One side of a drawer that holds 15 kg; two per drawer, 600 a year. I'd like left and right to be the same part.

Measure back from the drawer front's rear face, and up from the side's lower edge. The front takes the side in a slot 16 mm deep and 15.2 mm wide, with a tongue 5.9 mm thick and 5 long that reaches into the side's inner face, flush with the front's rear face. The drawer back is 15 mm thick, from 410 to 425, with a tongue 6 mm thick and 4.8 long along its rear. The 6 mm bottom is centred 13 mm up, reaches 5.5 into the side and passes under the drawer back.

A slide's runner goes on the outer face, 86 mm up, with 3.9 x 13 screws through 1.2 mm steel at 65.5, 129.5, 289.5 and 353.5. The case gives 211 mm of height between rails, and the wood swells. A child on the front adds 134 N to this side.

The side is 15 mm pine, 451 mm long and 203 high, with level grain so that it swells in height, by a tenth or two in thickness, and hardly at all in length. That leaves 8 mm of the 211 for clearance and swelling.

Both ends have the same dado, 6.2 mm wide and 5 deep, with a 10 mm head of wood beyond it. The head is what a tongue pulls against, so in a pull neither corner hangs on glue alone. Because the ends match, a side turned end for end serves the other hand.

A groove 6 mm deep and 6.2 high takes the bottom. It runs right through, which is simple to cut and lets the bottom slide in from behind.

Four pilots, 2.8 mm wide and 12.3 deep, are drilled in a jig and set the runner's height. They stop 2.7 mm short of the inner face, so nothing catches the linen.

The model, in FreeCAD:

```python
"""Upper drawer side. x runs out from the inner face, z up from the lower edge, and y back from the middle of the length, which lies 209.5 behind the drawer front's rear face."""

import FreeCAD as App
import Part
from FreeCAD import Vector

CASE_TOP = 760
FIT = 0.2
PLY = 6
SMALL, LARGE = (3, 20), (4, 45)  # countersunk wood screws
PAN_SHORT, PAN_LONG = (3.9, 13), (3.9, 25)  # pan-head screws of the slides
PILOT = {SMALL: 2.1, LARGE: 2.8, PAN_SHORT: 2.8, PAN_LONG: 2.8}
PILOT_OVER = 0.5
HEAD_GAP = 3
RAIL_T, TOP_RAIL_T = 20, 25
RAIL_Z = {"top": CASE_TOP - TOP_RAIL_T, "middle": 504, "bottom": 302}
ABOVE, BELOW = {"upper": "top", "lower": "middle"}, {"upper": "middle", "lower": "bottom"}
DRAWER_LIFT = 5  # a drawer hangs on its slides, clear of the rail below
DRAWER_TOP = {d: RAIL_Z[ABOVE[d]] - HEAD_GAP for d in ABOVE}
DRAWER_Z = {d: RAIL_Z[BELOW[d]] + RAIL_T + DRAWER_LIFT for d in ABOVE}
DRAWER_H = {d: DRAWER_TOP[d] - DRAWER_Z[d] for d in ABOVE}
INSIDE_L = 410
WALL = 15
HEAD, TONGUE, DADO_DEPTH = 10, 6, 5  # corner joints: the head is the end of a side beyond its dado
BOTTOM_Z = 13
BOTTOM_GROOVE = 6
BOX_SIDE_L = HEAD + TONGUE + INSIDE_L + WALL + HEAD
DADO_Y = BOX_SIDE_L / 2 - HEAD - (TONGUE + FIT) / 2
SLIDE_T = 1.2
SLIDE_Z = {"upper": 615, "lower": 400}  # near the middle of the drawer sides, which swell both ways from there
RUNNER_SCREW_Y = (-144, -80, 80, 144)


def pilot_depth(screw, through):
    return screw[1] - through + PILOT_OVER


drawer = "upper"

dados = [
    Part.makeBox(
        2 * DADO_DEPTH, TONGUE + FIT, DRAWER_H[drawer], Vector(-DADO_DEPTH, y - (TONGUE + FIT) / 2, 0)
    )
    for y in (-DADO_Y, DADO_Y)
]
groove = Part.makeBox(
    2 * BOTTOM_GROOVE,
    BOX_SIDE_L,
    PLY + FIT,
    Vector(-BOTTOM_GROOVE, -BOX_SIDE_L / 2, BOTTOM_Z - (PLY + FIT) / 2),
)
pilots = [
    Part.makeCylinder(
        PILOT[PAN_SHORT] / 2,
        pilot_depth(PAN_SHORT, SLIDE_T),
        Vector(WALL, y, SLIDE_Z[drawer] - DRAWER_Z[drawer]),
        Vector(-1, 0, 0),
    )
    for y in RUNNER_SCREW_Y
]

side = Part.makeBox(WALL, BOX_SIDE_L, DRAWER_H[drawer], Vector(0, -BOX_SIDE_L / 2, 0))
for tool in dados + [groove] + pilots:
    side = side.cut(tool)

result = side.removeSplitter()
Part.show(result)
```
